The upstream half of a filter holder, 1,000 a year, bears 6.8 bar, 18 bar at proof, and steam at 121 °C. Its datum is the face on the outlet's rim. Below that face it enters a 47.5 mm bore with a 1 mm lead-in, sealed by a 45 × 1.5 mm O-ring; the membrane lies 5.875 mm down, pressed by a 40 × 2.5 mm O-ring that must lift off with this half; a 40.5 × 1.9 mm perforated disc sits 1.5 mm above the membrane. Above it, a closing ring of 52.5 mm bore presses down through a 0.5 mm washer; its lip spans 3.5 to 6 mm up, with a 47 mm bore. The top carries a male 1/4-18 NPT for an adapter 20.2 mm across corners, and beside it a vent with an M7 × 0.75 shank, a 10 mm sleeve and a 12.5 mm gasket with a 1.2 mm floor. Little liquid may stay.

Both O-rings depend on concentric faces, so spigot, groove and gland are turned in one chucking from 304 bar. The flats and vent port are milled afterwards.

- **Spigot:** 47.4 × 5.5 mm, ending 0.375 mm clear of the membrane. Its 45.1 mm groove squeezes the outer O-ring by 20%.
- **Gland:** 44.8 mm at the mouth and 45.7 mm at the floor, so the 45 mm O-ring is held when the half is lifted. The floor stands 2.05 mm off the membrane, an 18% squeeze.
- **Chamber:** a 40.75 mm pocket seats the disc. The space behind is only 1.2 mm high, to hold little liquid.
- **Flange:** 52 × 3 mm, for the ring to press on.
- **Vent port:** 16 mm off the axis. The sleeve then clears the adapter's corners by 0.9 mm, and the port still opens inside the 39.2 mm chamber. Its flat recess shuts in the gasket's floor.

CAD program (build123d, mm):

```python
"""Inlet body."""

from math import radians, tan
from build123d import *

EDGE, BREAK = 0.5, 0.2  # chamfers on large and on small edges
MEMBRANE_D, MEMBRANE_T = 47, 0.125  # standard 47 mm disc
BACK_D = 40.5
BACK_T = 1.9
BACK_GAP = 1.5  # from membrane to back support: room for a 35 mm prefilter, and for the main O-ring to bulge
SEAL_CORD = 2.5
SEAL_SQUEEZE = 0.18
GROOVE_W, SEAL_PLAY = 2, 0.1  # width of the outer O-ring's groove, and the spigot's play in its bore
NPT_D = 13.7
STUB_L = 15
STUB_LEAD = 1
PORT_D = 6
LIP_T = 2.5
WASHER_T = 0.5
SEAT_D, SEAT_L, SEAT_LEAD = MEMBRANE_D + 0.5, 6, 1  # filter 47 seat; its bore also takes the inlet's spigot
MEMBRANE_Z = SEAT_L - MEMBRANE_T
BOSS_D, BOSS_PROUD, BOSS_EDGE, FLATS_AF, FLATS_H = 46.5, 4.5, 0.7, 45, 5.5
FLANGE_D, FLANGE_T = 52, 3
SPIGOT_D, SPIGOT_L = SEAT_D - SEAL_PLAY, SEAT_L - 0.5  # goes into the outlet's seat, and ends clear of the membrane
SPIGOT_GROOVE_D, SPIGOT_GROOVE_Z = 45.1, -SEAT_LEAD - GROOVE_W  # 20% squeeze of the outer O-ring
GLAND_MOUTH_D, GLAND_D = 44.8, 45.7  # half dovetail: the main O-ring lifts off with the inlet
POCKET_D, CHAMBER_D, CHAMBER_H = BACK_D + 0.25, 39.2, 1.2  # seat of the back support, and the chamber behind it
GLAND_Z = (1 - SEAL_SQUEEZE) * SEAL_CORD - MEMBRANE_Z
POCKET_Z = BACK_GAP + BACK_T - MEMBRANE_Z
ROOF_Z = POCKET_Z + CHAMBER_H
RING_TOP = FLANGE_T + WASHER_T + LIP_T
BOSS_TOP = RING_TOP + BOSS_PROUD
VENT_OFFSET = 16
VENT_D = 7
VENT_RELIEF_D, VENT_RELIEF_L = 7.1, 0.8  # plain mouth of the port: it takes the shank's run-out as the gasket sets
GASKET_D = 12.5
GASKET_T, GASKET_PLAY = 1.2, 0.1  # its floor, as thick as the recess is deep


def stub(z):
    """Outline of a 1/4 NPT stub that stands on z."""
    return [(NPT_D, z), (NPT_D, z + STUB_L - STUB_LEAD), (NPT_D - 2 * STUB_LEAD, z + STUB_L)]


def lead(length):
    """What a 20 degree lead-in takes off the spigot's diameter."""
    return round(2 * length * tan(radians(20)), 2)


INLET_SPIGOT = [(SPIGOT_D - lead(SEAT_LEAD), -SPIGOT_L), (SPIGOT_D, SEAT_LEAD - SPIGOT_L), (SPIGOT_D, 0), (FLANGE_D - 2 * BREAK, 0), (FLANGE_D, BREAK)]
INLET_BOSS = [(FLANGE_D, FLANGE_T - BREAK), (FLANGE_D - 2 * BREAK, FLANGE_T), (BOSS_D, FLANGE_T), (BOSS_D, BOSS_TOP - BOSS_EDGE),
              (BOSS_D - 2 * BOSS_EDGE, BOSS_TOP), *stub(BOSS_TOP)]
INLET_GLAND = [(GLAND_MOUTH_D + BREAK, -SPIGOT_L), (GLAND_MOUTH_D, BREAK / 2 - SPIGOT_L), (GLAND_D, GLAND_Z - EDGE), (GLAND_D, GLAND_Z)]
INLET_CHAMBER = [(POCKET_D, GLAND_Z), (POCKET_D, POCKET_Z), (CHAMBER_D, POCKET_Z), (CHAMBER_D, ROOF_Z), (PORT_D, ROOF_Z)]
INLET_GROOVE = (SPIGOT_GROOVE_D, SPIGOT_GROOVE_Z, GROOVE_W)


def turned(outline, mode=Mode.ADD):
    """Revolves a closed outline of (diameter, z) about z, in the part that is being built."""
    with BuildSketch(Plane.XZ) as section:
        with BuildLine():
            Polyline([(d / 2, z) for d, z in outline], close=True)
        make_face()
    revolve(section.sketch, Axis.Z, mode=mode)


def groove(d, z, width, from_d):
    """Cuts a groove from the diameter from_d to d."""
    turned([(d, z), (from_d, z), (from_d, z + width), (d, z + width)], Mode.SUBTRACT)


with BuildPart() as body:
    turned([*INLET_SPIGOT, *INLET_BOSS, (PORT_D, BOSS_TOP + STUB_L), *[*INLET_GLAND, *INLET_CHAMBER][::-1]])
    groove(*INLET_GROOVE, SPIGOT_D)
    with BuildSketch(Plane.XY.offset(BOSS_TOP)):  # spanner flats
        Rectangle(BOSS_D, FLANGE_D)
        Rectangle(BOSS_D, FLATS_AF, mode=Mode.SUBTRACT)
    extrude(amount=-FLATS_H, mode=Mode.SUBTRACT)
    with Locations((VENT_OFFSET, 0, BOSS_TOP)):  # vent port
        CounterBoreHole(VENT_D / 2, (GASKET_D + GASKET_PLAY) / 2, GASKET_T)
        Hole(VENT_RELIEF_D / 2, GASKET_T + VENT_RELIEF_L)

result = body.part
```
